Please design the fixed part of a drone's direct-drive motor. It carries the stator and both shaft bearings, and stands on the motor pod. We need 400 a year, four per drone.

Heights are from the pod's top face, on the rotor's axis:
- Pod: recess 34 mm wide and 1.8 deep; four M4 screws from below on a 46 mm circle, 6 mm into the part; a 12 mm cable bush standing up at radius 35, midway between two of the screws.
- Stator: bore 36, from 7 to 22. Its windings hang down to 4, between radii 31 and 45.
- Bearings: two, 28 outside and 8 wide, the upper one ending at 24 and the lower one starting at -1.5, with spacer rings 9.5 long between them.
- The turning bell is 108 mm across and comes down to 4 at its rim. Its hub, 38 across, comes down to 26, with a 16 mm boss reaching 24.

The rotor lifts with up to 200 N, pushing the upper bearing upward, and twists with 8 N m. Dust and spray get in.

Nearly every surface is round and must share one axis, so this is a turned part, from a 6061-T6 disc.

Its bearing tube is 36 mm outside and 28 inside, leaving 4 mm of wall. At the top a 1.2 mm lip closes to 24 mm, which stops the upper bearing and clears the 16 mm boss. Lift shears that lip over π × 28 × 1.2 = 106 mm², only 2 MPa at 200 N. The tube ends at 25.2, which leaves 0.8 mm under the hub.

The flange is 106 mm wide and 3 thick, so windings and bell keep 1 mm of air above it. A 56 mm step raises the stator to height 7 and gives the M4 threads 7 mm of metal.

The spigot is 1.5 mm deep in a 1.8 mm recess. It centres the motor, while the flange alone bears on the pod. A 12.4 mm hole passes the cable bush with a little play.

The model, in CadQuery:

```python
"""Motor base."""

import cadquery as cq

LEAD_IN = 0.5
FOOT_PCD = 46
FOOT_SPIGOT = 34
FOOT_DEPTH = 1.5
PHASE_X = 35
PHASE_CLEAR = 12.4
BASE_D = 106
BASE_T = 3
BEARING_OD = 28
BEARING_W = 8
BEARING_ZS = (-FOOT_DEPTH, 16)
BEARING_TOP = BEARING_ZS[1] + BEARING_W
STATOR_BORE = 36
STATOR_Z = 7
BASE_TOP = BEARING_TOP + 1.2
BASE_OUTSIDE = [(FOOT_SPIGOT - 0.65, -FOOT_DEPTH), (FOOT_SPIGOT - 0.05, 0.3 - FOOT_DEPTH), (FOOT_SPIGOT - 0.05, 0), (BASE_D - 1, 0), (BASE_D, 0.5), (BASE_D, BASE_T), (56, BASE_T), (56, STATOR_Z),
                (STATOR_BORE - 0.04, STATOR_Z), (STATOR_BORE - 0.04, BASE_TOP - 1), (STATOR_BORE - 2, BASE_TOP)]
BASE_INSIDE = [(BEARING_OD + 1, -FOOT_DEPTH), (BEARING_OD, LEAD_IN - FOOT_DEPTH), (BEARING_OD, BEARING_TOP), (24, BEARING_TOP), (24, BASE_TOP)]


def half_section(outside, inside):
    """The section of a turned piece from its outlines, each a list of (diameter, station)."""
    points = [(d / 2, z) for d, z in outside + inside[::-1]]
    return cq.Workplane("XZ").polyline(points).close()


result = (
    half_section(BASE_OUTSIDE, BASE_INSIDE)
    .revolve(360, (0, 0), (0, 1))
    .faces(">Z")
    .workplane(origin=(0, 0, 0))
    .polarArray(FOOT_PCD / 2, 45, 360, 4)
    .hole(4)
    .pushPoints([(PHASE_X, 0)])
    .hole(PHASE_CLEAR)
)
```
